The body of a thermal camera's housing, on the left end of a robot's tilt shaft. Datum: where the tilt axis crosses the camera's line of sight; x forward.

- Carried by a metal hub, 56 mm in diameter and 14 mm thick, whose outer face is 41.5 mm inboard. Three M4 screws on a 38 mm circle, one of them at the top, point outboard from it; one set screw in its rim must be reached from below.
- Leads arrive through the shaft's 12.5 mm bore.
- The side of the robot's head, which doesn't tilt, stands 57 mm inboard.
- Camera: up to 0.5 kg, 46 mm wide, base 26 mm below the axis, M3 threads in it at x = −12 and 22. It goes in from the rear.
- Window: 76 mm in diameter, in a ring 92 × 5 mm, flush with the front at x = 95.
- A rear cap and a sunshield are screwed on.
- Nothing may reach farther than 130 mm from the tilt axis: the housing pans over a fixed plug, whose top is 130.5 mm below that axis.
- Tilt torque 6 N m; rain and sun; 30 a year, no moulds.

A tube for the camera, a neck for the hub and many small seats would need a complex mould. Powder printing in PA12 makes them in one piece; filling and paint close the surface against rain and sun.

The tube is 108 mm outside with 3 mm walls, 192 mm long and open at the rear, so the camera slides in behind a window that stays bonded. At the front a recess 5 mm deep takes the ring, and a lip round an 80 mm opening stops it.

The hub sits in a 56.4 mm socket. Behind it a pad 9.5 mm thick holds three threaded inserts, and a 14 mm hole passes the leads. A 6 mm hole from below lets a key reach the set screw.

The camera stands on a rib 12 mm wide and is screwed from outside, with the heads sunk. Three bosses take the cap and four the shield, all with 2.3 mm pilots for tapping screws.

CAD program (FreeCAD, mm):

```python
"""Left pod. The origin is on the tilt axis, 141 mm inboard of the brief's datum; X is forward, Y outboard, Z up."""

import math
import FreeCAD as App
import Part
from FreeCAD import Vector

X, Y, Z = Vector(1, 0, 0), Vector(0, 1, 0), Vector(0, 0, 1)
CLEAR = {3: 3.4, 4: 4.5, 5: 5.5, 6: 6.6, 8: 9}  # ISO 273 medium
PILOT = 2.3  # for 2.9 tapping screws in PA12
WALL = 3
POD_Y = 141
POD_D = 108
POD_REAR = -97
POD_FRONT = 95
TRUNNION_D, TRUNNION_Y = 102, 85
POD_HUB_D, POD_HUB, POD_HUB_PCD, POD_PAD_Y = 56, (85.5, 99.5), 38, 109
POD_CAP_PCD = 94
POD_CAP_BOSS = 12
GASKET_GAP = 2
HUB_GASKET = (14, 27)
RING_D = 92
RING_T = 5
WINDOW_D = 76
CAMERA_SEAT, CAMERA_SCREWS = -26, (-12, 22)
SHIELD_SCREWS = [(-50, 4), (30, 4), (-70, 115), (62, 115)]


def polar(radius, angle):
    return radius * math.cos(math.radians(angle)), radius * math.sin(math.radians(angle))


def circle_of(pcd, count, start=0):
    return [polar(pcd / 2, start + 360 * k / count) for k in range(count)]


def boss(start, way, d, length):
    return Part.makeCylinder(d / 2, length, Vector(start), way)


def holes(shape, starts, way, d, depth):
    for start in starts:
        shape = shape.cut(boss(start, way, d, depth))
    return shape


def at_y(points, y):
    return [(u, y, v) for u, v in points]


def on_pod(x, radius, angle):
    """A point about the left pod's axis; angle 0 is outward, 90 up."""
    u, v = polar(radius, angle)
    return Vector(x, POD_Y + u, v)


def make_left_pod():
    r = POD_D / 2
    pod = boss((POD_REAR, POD_Y, 0), X, POD_D, POD_FRONT - POD_REAR)
    pod = pod.makeFillet(4, [e for e in pod.Edges if e.CenterOfMass.x > POD_FRONT - 0.01])
    pod = pod.fuse(boss((0, TRUNNION_Y, 0), Y, TRUNNION_D, POD_Y - TRUNNION_Y)).removeSplitter()

    # The room inside, less the hub's pad, the camera's seat and the screw bosses
    room = boss((POD_REAR, POD_Y, 0), X, POD_D - 2 * WALL, POD_FRONT - RING_T - WALL - POD_REAR)
    room = holes(room, [(0, TRUNNION_Y, 0)], Y, POD_HUB_D + 8, POD_PAD_Y - TRUNNION_Y)
    room = room.cut(Part.makeBox(CAMERA_SCREWS[1] - CAMERA_SCREWS[0] + 16, 12, CAMERA_SEAT + r,
                                 Vector(CAMERA_SCREWS[0] - 8, POD_Y - 6, -r)))
    cap_screws = [on_pod(POD_REAR, POD_CAP_PCD / 2, a) for a in (90, 210, 330)]
    room = holes(room, cap_screws, X, POD_CAP_BOSS, 14)
    for x, a in SHIELD_SCREWS:
        room = holes(room, [on_pod(x, r, a)], on_pod(0, 0, a) - on_pod(0, 1, a), 8, 11.5)
    pod = pod.cut(room)

    pod = holes(pod, [(POD_FRONT, POD_Y, 0)], -X, RING_D + 0.4, RING_T)
    pod = holes(pod, [(POD_FRONT, POD_Y, 0)], -X, WINDOW_D + 4, 2 * RING_T)
    pod = holes(pod, cap_screws, X, PILOT, 11)
    for x, a in SHIELD_SCREWS:
        pod = holes(pod, [on_pod(x, r, a)], on_pod(0, 0, a) - on_pod(0, 1, a), PILOT, 9.5)
    # Hub socket, gasket seat, cable way and the way in for the set screw's key
    pod = holes(pod, [(0, TRUNNION_Y, 0)], Y, POD_HUB_D + 0.4, POD_HUB[1] - TRUNNION_Y)
    pod = holes(pod, [(0, POD_HUB[1], 0)], Y, HUB_GASKET[1] + 1, GASKET_GAP)
    pod = holes(pod, [(0, TRUNNION_Y, 0)], Y, HUB_GASKET[0], POD_PAD_Y - TRUNNION_Y)
    pod = holes(pod, at_y(circle_of(POD_HUB_PCD, 3, 90), POD_HUB[1]), Y, 5, 8)
    pod = holes(pod, [(0, sum(POD_HUB) / 2, 0)], -Z, 6, r)
    pod = holes(pod, [(x, POD_Y, CAMERA_SEAT) for x in CAMERA_SCREWS], -Z, CLEAR[3], r)
    pod = holes(pod, [(x, POD_Y, CAMERA_SEAT - 6) for x in CAMERA_SCREWS], -Z, 7.6, r)
    return pod.removeSplitter()


result = make_left_pod()
Part.show(result)
```
